Top housing of a model-car steering servo: it closes the gear room, carries the upper ends of the gear shafts and hangs the servo in the car. Heights are from its seam with the body, lengths from the output axis.

- Body 40.5 x 21 mm; output axis 10.5 mm from one end.
- Lip on the gear deck below, which centres the housing: 37.7 x 18.2 mm outside, its corners cut off by 4.8 mm to clear the screw bosses, 2.8 mm high, with crush ribs for a 37.9 x 18.4 mm opening.
- Ears for 4.5 mm grommets, 48 x 10 mm pattern, open to the ends, underside at 5.1 mm.
- Ball bearing 6 x 10 x 3 mm, lower face at 11.5 mm.
- Brass bushes, faces at 10.8 mm: 5.0 x 2.3 mm at 11 mm, loaded with 215 N, and 3.6 x 2.0 mm at 20 mm.
- Largest upper gear: 14.5 mm across, on the 11 mm axis, top at 10.7 mm.
- Output gear below it: 17.7 mm across, on the output axis, top at 8.0 mm.
- Stops at 95° each way for a steel fin 2 mm thick, 7.5 mm long, top at 10.9 mm, driven with 2.1 N·m.
- Four 2 mm screws from below, 36.4 x 16.9 mm grid, reaching 6.8 mm.
- Dusty, knocks; 10,000 yearly.

Ears that take knocks, bearing seats and stops in one piece point to a moulding, and PA6-GF30 is tough and stiff enough for all three. Most walls are 1.2 to 1.3 mm, with draft toward the parting.

The ears are 2.6 mm thick, each with a 1 mm rib running up to the hood. The bearing presses into a 9.95 mm seat. Both bushes are moulded in, so the tool sets their distances. The larger puts 215 / (5 x 2.15) = 20 MPa on the nylon, and a 0.8 mm cross rib leads that load to the side walls.

Each stop is a flat-faced buttress joined to roof and side wall. The fin meets it on about 5.4 mm² near 6.2 mm radius: 2.1 / 0.0062 = 340 N, or 63 MPa. The buttresses are cored to avoid a thick lump.

The screws form their thread in 1.7 mm pilots inside 4.6 mm corner bosses. A 0.5 mm rebate round the seam takes a rubber ring against dust.

CAD program (CadQuery, mm):

```python
"""Gear cover. Its seam lies at z = 24, and the output axis at x = 9.75; x = 0 is the middle of the body."""

import math
import cadquery as cq

CASE_L, CASE_W, CASE_H, CASE_R = 40.5, 21.0, 38.0, 1.8
Z_UPPER_SEAM = 24.0
SEAL_REBATE = 0.5
DRAFT, EDGE_R, LEAD_IN = 0.6, 0.25, 0.3
CASE_SCREW_GRID = (36.4, 16.9)
CASE_SCREW_D, CASE_SCREW_L, CASE_SCREW_HEAD = 2.0, 30.0, (3.5, 0.8)
CASE_SCREW_PILOT = 1.7


class Gear:
    def __init__(self, module, teeth, shift, width):
        self.width = width
        self.pitch_d = module * teeth
        self.tip_d = self.pitch_d + 2 * module * (1 + shift)


MOTOR_PINION, WHEEL_A = Gear(0.3, 9, 0.35, 2.0), Gear(0.3, 51, -0.35, 1.2)  # module 0.3 is the finest hob
PINION_A = Gear(0.3, 11, 0.4, 3.5)
WHEEL_C = Gear(0.4, 35, -0.35, 2.2)
PINION_C, OUTPUT_WHEEL = Gear(0.5, 10, 0.35, 6.7), Gear(0.5, 34, -0.35, 4.0)
X_OUTPUT = CASE_L / 2 - 10.5
X_CENTRE = X_OUTPUT - (PINION_C.pitch_d + OUTPUT_WHEEL.pitch_d) / 2
X_MOTOR = X_CENTRE - (MOTOR_PINION.pitch_d + WHEEL_A.pitch_d) / 2
END_PLAY, WHEEL_GAP = 0.1, 0.45  # at each face of a gear, and between wheels that overlap
# Diameter and length; the centre pin's 215 N come to 20 MPa on the cover's nylon
END_BUSH, CENTRE_BUSH = (3.6, 2.0), (5.0, 2.3)
BUSH_PROUD = 0.15
Z_DECK = Z_UPPER_SEAM
Z_CENTRE_BUSH = Z_DECK + 0.3
Z_GEAR_A = Z_CENTRE_BUSH + END_PLAY
Z_PINION_C = Z_GEAR_A + PINION_A.width + END_PLAY
Z_GEAR_TOP = Z_PINION_C + PINION_C.width
Z_UPPER_BUSH = Z_GEAR_TOP + END_PLAY

UPPER_BEARING_D, UPPER_BEARING_W = 10, 3
SEAT_GRIP = 0.05
Z_UPPER_BEARING = 35.5
STOP_FIN_T = 2.0
STOP_ANGLE = 95
EAR_L, EAR_R, Z_EAR, EAR_T, EAR_ROOT_R, EAR_EDGE_R = 54.0, 1.3, 31.7, 2.6, 0.8, 0.15
MOUNT_GRID, MOUNT_D, MOUNT_SLOT, MOUNT_MOUTH = (48.0, 10.0), 4.5, 0.7, 3.0  # standard servo mount, for rubber grommets
RIB_T, Z_RIB_TIP, Z_RIB_ROOT = 1.0, 32.6, 34.3
STEP_L, STEP_W, STEP_R, Z_STEP, STEP_ROOT_R = 40.3, 20.2, 0.5, 33.0, 0.4
HOOD_W, HOOD_DRAFT, HOOD_EDGE_R, HOOD_ROOT_R, DRUM_D, DRUM_BLEND_R = 18.6, 2.0, 0.35, 0.25, 20.6, 2.0
X_HOOD, Z_SHELF, X_SLOPE_FOOT, X_SLOPE_TOP = -19.6, 34.4, -15.3, -12.9
SHAFT_RINGS = ((13.5, 39.1, 0.45), (12.1, 39.5, 0.2))  # diameter, top and edge radius of the two steps round the shaft
ARC_RADII, ARC_W, ARC_H, ARC_EDGE_R, ARC_SPAN, SPINE_W, X_ARCS = (7.7, 10.1, 12.5), 1.2, 0.25, 0.12, 16.2, 4.0, -3.2
COVER_WALL, SKIRT_WALL, Z_CEILING, SHAFT_HOLE_D = 1.2, 1.3, 31.6, 6.3
CORNER_BOSS_D, SEAT_WALL = 4.6, 1.2
COVER_RIB_T, Z_COVER_RIB = 0.8, 35.3
STOP_L, Y_STOP, Z_STOP, STOP_WALL, STOP_CORE = 7.0, 4.8, 32.4, 2.4, (3.0, 1.1)
CASE_SCREWS = [(sx * CASE_SCREW_GRID[0] / 2, sy * CASE_SCREW_GRID[1] / 2) for sx in (-1, 1) for sy in (-1, 1)]
COVER_BUSHES = {CENTRE_BUSH: X_CENTRE, END_BUSH: X_MOTOR}


def level(z, x=0.0):
    return cq.Workplane("XY", origin=(x, 0, z))


def edges_at(part, z):
    return part.edges().filter(lambda edge: all(abs(edge.positionAt(t).z - z) < 1e-4 for t in (0, 0.5, 1)))


def block(length, width, radius, z, height, draft=0.0, x=0.0, y=0.0):
    """A block with rounded corners that narrows away from z; it hangs down if the height is negative."""
    outline = cq.Sketch().rect(length, width).vertices().fillet(radius)
    solid = cq.Workplane("XY").placeSketch(outline).extrude(abs(height), taper=draft)
    if height < 0:
        solid = solid.rotate((0, 0, 0), (1, 0, 0), 180)
    return solid.translate((x, y, z))


def turned(*outline):
    """A solid of revolution about z through (diameter, z) corners."""
    return cq.Workplane("XZ").polyline([(d / 2, z) for d, z in outline]).close().revolve(360, (0, 0, 0), (0, 1, 0))


def drafted(d, z_root, z_tip, x=0.0, y=0.0, draft=DRAFT):
    """A round boss or core pin, d across at its root, that narrows toward its tip."""
    tip = d - 2 * abs(z_tip - z_root) * math.tan(math.radians(draft))
    return turned((0, z_root), (d, z_root), (tip, z_tip), (0, z_tip)).translate((x, y, 0))


def seat(d, z_mouth, z_floor, x):
    """The room for a bearing that is pressed in, with its lead-in."""
    lead = math.copysign(LEAD_IN, z_floor - z_mouth)
    room = turned((0, z_mouth), (d + LEAD_IN, z_mouth), (d, z_mouth + lead), (d, z_floor), (0, z_floor))
    return room.translate((x, 0, 0))


def seal_rebate(z):
    """The room of a seam's rubber ring, from z upward."""
    outer = block(CASE_L + 2, CASE_W + 2, CASE_R + 1, z, SEAL_REBATE)
    inner = block(CASE_L - 2 * SEAL_REBATE, CASE_W - 2 * SEAL_REBATE, CASE_R - SEAL_REBATE, z, SEAL_REBATE)
    return outer.cut(inner)


def hood():
    """The raised housing over the gears: a shelf and a slope above the motor, a drum round the output."""
    part = block(X_OUTPUT - X_HOOD, HOOD_W, STEP_R + 0.2, Z_EAR, CASE_H - Z_EAR, HOOD_DRAFT, x=(X_OUTPUT + X_HOOD) / 2)
    part = part.union(drafted(DRUM_D, Z_EAR, CASE_H, X_OUTPUT, draft=HOOD_DRAFT))
    part = (
        part.edges()
        .filter(lambda e: X_CENTRE < e.Center().x < X_OUTPUT and Z_EAR + 1 < e.Center().z < CASE_H - 1)
        .fillet(DRUM_BLEND_R)
    )
    part = part.cut(
        cq.Workplane("XZ")
        .polyline([(-EAR_L, Z_SHELF), (X_SLOPE_FOOT, Z_SHELF), (X_SLOPE_TOP, CASE_H), (-EAR_L, CASE_H)])
        .close()
        .extrude(CASE_W, both=True)
    )
    crown = part.edges().filter(lambda e: min(v.Z for v in e.Vertices()) > Z_SHELF - 0.01)
    return crown.filter(lambda e: abs(e.Center().x - X_SLOPE_FOOT) > 0.01).fillet(HOOD_EDGE_R)


def hood_cove(ledge):
    """The blend at the hood's foot, as far as the step's flat top reaches."""
    cove = hood().union(level(Z_EAR).box(EAR_L, EAR_L, Z_STEP - Z_EAR, centered=(True, True, False)))
    flat = sorted(cove.faces("|Z").vals(), key=lambda f: f.Area())[-2]
    cove = cove.newObject(flat.innerWires()[0].Edges()).fillet(HOOD_ROOT_R)
    return cove.intersect(ledge)


def cover_skirt(length, width, radius):
    """A drafted block from the top of the ears down to the seam."""
    return block(length, width, radius, Z_EAR, Z_UPPER_SEAM - Z_EAR, DRAFT)


def cover_outside():
    cover = cover_skirt(EAR_L, CASE_W, EAR_R)
    under_ears = (
        level(Z_UPPER_SEAM)
        .box(2 * EAR_L, 2 * CASE_W, Z_EAR - EAR_T - Z_UPPER_SEAM, centered=(True, True, False))
        .cut(cover_skirt(CASE_L, CASE_W + 0.2, CASE_R))
    )
    root = under_ears.faces(">Z").val().innerWires()[0].Edges()
    cover = cover.cut(under_ears.newObject(root).fillet(EAR_ROOT_R))
    cover = cover.cut(seal_rebate(Z_UPPER_SEAM))

    # Four mounting holes, open to the ends
    depth = EAR_T + EAR_ROOT_R
    cover = cover.cut(
        level(Z_EAR)
        .rarray(MOUNT_GRID[0] + MOUNT_SLOT, MOUNT_GRID[1], 2, 2)
        .slot2D(MOUNT_D + MOUNT_SLOT, MOUNT_D)
        .extrude(-depth)
    )
    cover = cover.cut(
        level(Z_EAR).rarray(EAR_L, MOUNT_GRID[1], 2, 2).rect(EAR_L - MOUNT_GRID[0], MOUNT_MOUTH).extrude(-depth)
    )
    mouths = cover.edges().filter(
        lambda e: abs(abs(abs(e.Center().y) - MOUNT_GRID[1] / 2) - MOUNT_MOUTH / 2) < 0.01 and e.Length() > EAR_T - 0.1
    )
    cover = mouths.filter(lambda e: abs(e.Center().x) > EAR_L / 2 - 0.1).fillet(EDGE_R)
    cover = edges_at(cover, Z_EAR).fillet(EAR_EDGE_R)

    # The step above the ears, with a cove at each end
    step = block(STEP_L, STEP_W, STEP_R, Z_EAR, Z_STEP - Z_EAR, HOOD_DRAFT)
    step = edges_at(step, Z_STEP).fillet(EDGE_R)
    coves = (
        cq.Workplane("XZ")
        .center(0, Z_EAR + STEP_ROOT_R / 2)
        .rect(STEP_L + STEP_ROOT_R * 1.5, STEP_ROOT_R)
        .extrude(STEP_W / 2 - STEP_R / 2, both=True)
        .cut(
            cq.Workplane("XZ")
            .center(0, Z_EAR + STEP_ROOT_R + 0.02)
            .rarray(STEP_L + 2 * STEP_ROOT_R - 0.06, 1, 2, 1)
            .circle(STEP_ROOT_R)
            .extrude(STEP_W / 2, both=True)
        )
    )
    ledge = step.faces(">Z").wires().toPending().extrude(2 * HOOD_ROOT_R, both=True, combine=False)
    cover = cover.union(step).union(coves).union(hood()).union(hood_cove(ledge))

    # A rib on each ear
    tip, root = EAR_L / 2 - EDGE_R, -X_HOOD - EDGE_R
    rib = (
        cq.Workplane("XZ")
        .polyline([(tip, Z_EAR), (tip - 0.1, Z_RIB_TIP), (root, Z_RIB_ROOT), (root, Z_EAR)])
        .close()
        .extrude(RIB_T / 2, both=True)
        .faces(">Z")
        .edges("not |Y")
        .fillet(EDGE_R)
    )
    cover = cover.union(rib).union(rib.mirror("YZ"))

    # Two steps round the shaft, and a raised ring and two arcs joined by a spine
    for d, z, edge_r in SHAFT_RINGS:
        ring = drafted(d, CASE_H, z, X_OUTPUT, draft=HOOD_DRAFT)
        cover = cover.union(edges_at(ring, z).fillet(edge_r))
    inner, middle, outer = [
        level(CASE_H, X_OUTPUT).circle(radius + ARC_W).circle(radius).extrude(ARC_H) for radius in ARC_RADII
    ]
    span = level(CASE_H, X_ARCS).box(X_OUTPUT - X_ARCS, ARC_SPAN, ARC_H, centered=(False, True, False))
    spine = level(CASE_H, X_ARCS).box(X_OUTPUT - X_ARCS, SPINE_W, ARC_H, centered=(False, True, False))
    arcs = spine.union(outer.intersect(span)).union(middle.intersect(span)).union(inner)
    return cover.union(edges_at(arcs, CASE_H + ARC_H).fillet(ARC_EDGE_R))


def stop_buttress(z_roof):
    """Meets the flat of the output gear's fin on 5.4 mm2, and leads its 340 N into roof and side wall."""
    height = z_roof - Z_STOP
    spread = 2 * height * math.tan(math.radians(DRAFT))
    buttress = (
        level(Z_STOP, X_OUTPUT)
        .transformed(rotate=(0, 0, STOP_ANGLE - 90))
        .center(-STOP_FIN_T / 2 - STOP_L / 2, Y_STOP + CASE_W / 4)
        .rect(STOP_L, CASE_W / 2)
        .workplane(offset=height)
        .rect(STOP_L + spread, CASE_W / 2 + spread)
        .loft(ruled=True)
    )
    buttress = buttress.cut(drafted(WHEEL_C.tip_d + 2 * WHEEL_GAP, Z_STOP, z_roof, X_CENTRE))
    buttress = buttress.cut(drafted(UPPER_BEARING_D + LEAD_IN + END_PLAY, Z_STOP, z_roof, X_OUTPUT))  # the bearing's way in
    x_core = X_OUTPUT - STOP_FIN_T / 2 - STOP_WALL - STOP_CORE[0] / 2
    y_core = HOOD_W / 2 - COVER_WALL - END_PLAY - STOP_CORE[1] / 2
    return buttress.cut(block(*STOP_CORE, STEP_R, Z_STOP, height, DRAFT, x_core, y_core))


def cover_room():
    """The hollow of the gear cover."""
    z_roof = CASE_H - COVER_WALL
    room = block(CASE_L - 2 * SKIRT_WALL, CASE_W - 2 * SKIRT_WALL, STEP_R, Z_UPPER_SEAM, Z_CEILING - Z_UPPER_SEAM, DRAFT)

    # Under the hood
    length = X_OUTPUT - X_HOOD - COVER_WALL
    upper = block(length, HOOD_W - 2 * COVER_WALL, STEP_R, Z_CEILING, z_roof - Z_CEILING, DRAFT, x=X_OUTPUT - length / 2)
    upper = upper.union(drafted(CASE_W - 2 * SKIRT_WALL - 0.2, Z_CEILING, z_roof, X_OUTPUT))
    slant = COVER_WALL * math.tan(math.atan2(CASE_H - Z_SHELF, X_SLOPE_TOP - X_SLOPE_FOOT) / 2)
    upper = upper.cut(
        cq.Workplane("XZ")
        .polyline(
            [
                (-EAR_L, Z_SHELF - COVER_WALL),
                (X_SLOPE_FOOT + slant, Z_SHELF - COVER_WALL),
                (X_SLOPE_TOP + slant, z_roof),
                (-EAR_L, z_roof),
            ]
        )
        .close()
        .extrude(CASE_W, both=True)
    )
    room = room.union(upper)

    # Bosses for the case screws
    boss_l, boss_w = CASE_L - CASE_SCREW_GRID[0] + CORNER_BOSS_D, CASE_W - CASE_SCREW_GRID[1] + CORNER_BOSS_D
    for x in (-CASE_L / 2, CASE_L / 2):
        for y in (-CASE_W / 2, CASE_W / 2):
            room = room.cut(block(boss_l, boss_w, CORNER_BOSS_D / 2, Z_SHELF, Z_UPPER_SEAM - 1 - Z_SHELF, DRAFT, x, y))

    # Bosses for the pin bushes and the bearing, tied by a rib; a cross rib takes the centre pin's 215 N to the walls
    for (outer, _), x in COVER_BUSHES.items():
        room = room.cut(drafted(outer + 2 * SEAT_WALL, z_roof, Z_UPPER_BUSH + BUSH_PROUD, x))
    room = room.cut(drafted(UPPER_BEARING_D + 2 * SEAT_WALL, z_roof, Z_UPPER_BEARING - LEAD_IN, X_OUTPUT))
    rib_h = z_roof - Z_COVER_RIB
    room = room.cut(level(Z_COVER_RIB, X_MOTOR).box(X_OUTPUT - X_MOTOR, COVER_RIB_T, rib_h, centered=(False, True, False)))
    room = room.cut(level(Z_COVER_RIB, X_CENTRE).box(COVER_RIB_T, CASE_W, rib_h, centered=(True, True, False)))

    stop = stop_buttress(z_roof)
    room = room.cut(stop).cut(stop.mirror("XZ"))

    # Seats, the shaft's hole and the pilots of the case screws
    z_seat = Z_UPPER_BEARING + UPPER_BEARING_W
    for (outer, length), x in COVER_BUSHES.items():
        room = room.union(level(Z_UPPER_BUSH, x).circle(outer / 2).extrude(length))
    room = room.union(seat(UPPER_BEARING_D - SEAT_GRIP, Z_UPPER_BEARING - LEAD_IN, z_seat, X_OUTPUT))
    room = room.union(drafted(UPPER_BEARING_D - 1.4, z_seat, z_seat + 0.15, X_OUTPUT))
    room = room.union(drafted(SHAFT_HOLE_D, z_seat, SHAFT_RINGS[-1][1], X_OUTPUT))
    z_pilot = CASE_SCREW_HEAD[1] + CASE_SCREW_L + 0.8
    for x, y in CASE_SCREWS:
        room = room.union(drafted(CASE_SCREW_PILOT, Z_UPPER_SEAM, z_pilot, x, y))
        room = room.union(drafted(CASE_SCREW_D + 0.1, Z_UPPER_SEAM, Z_UPPER_SEAM + 1, x, y))
    return room


result = cover_outside().cut(cover_room())
```
